When the fans run, the lid of a round dirt tank is sucked down with 1,710 N, and springs add 400 N. A soft sponge gasket does the sealing but must not carry this. We want a hard stop beside it, 12 a year.

All parts share the tank's axis. The tank's flat steel rim spans 316 to 364 mm in diameter; the tank's wall below it is 330 mm outside. The lid is a flat aluminium plate, and your part stays on it when it rises. The gasket spans 332 to 360 mm, is 11 mm thick when free, and seals best when squeezed to 8 mm. Inside hangs a filter flange of 310 mm. The tank may stand 1 mm off centre. Dry dust, room temperature.

The stop has to set 8 mm between lid and rim, so it is a flat ring of 8 mm ABS sheet. It is cut on a CNC router, which needs no mould or die for a dozen rings a year, and is glued to the lid. It must not be laser-cut: ABS this thick melts and chars under the beam, and gives off hydrogen cyanide.

It measures 330 mm outside and 316 mm inside. Outside, it stays 1 mm clear of the gasket; inside, 3 mm clear of the filter's flange. Its outer edge lies over the tank's wall, so the load reaches the cylinder with a lever of only about 3 mm on the rim.

The ring's face has 7,100 mm². At 2,110 N the pressure is 0.3 MPa, which is very little for ABS, so metal would gain nothing. The flat faces of the sheet are used as they come.

The part in FreeCAD (millimetres):

```python
"""Seat ring. Sets the gasket's squeeze, and leads the vacuum's 1,700 N into the tank's wall, past the gasket."""

import FreeCAD as App
import Part
from FreeCAD import Vector

RIM_RING, SEAT_RING_D = (316, 364), 330
GASKET_T = 11
GASKET_SQUEEZE = 3


def disc(d, z0, z1):
    return Part.makeCylinder(d / 2, z1 - z0, Vector(0, 0, z0))


outer = SEAT_RING_D
inner = RIM_RING[0]
length = GASKET_T - GASKET_SQUEEZE

ring = disc(outer, 0, length).cut(disc(inner, 0, length))

result = ring
Part.show(result)
```
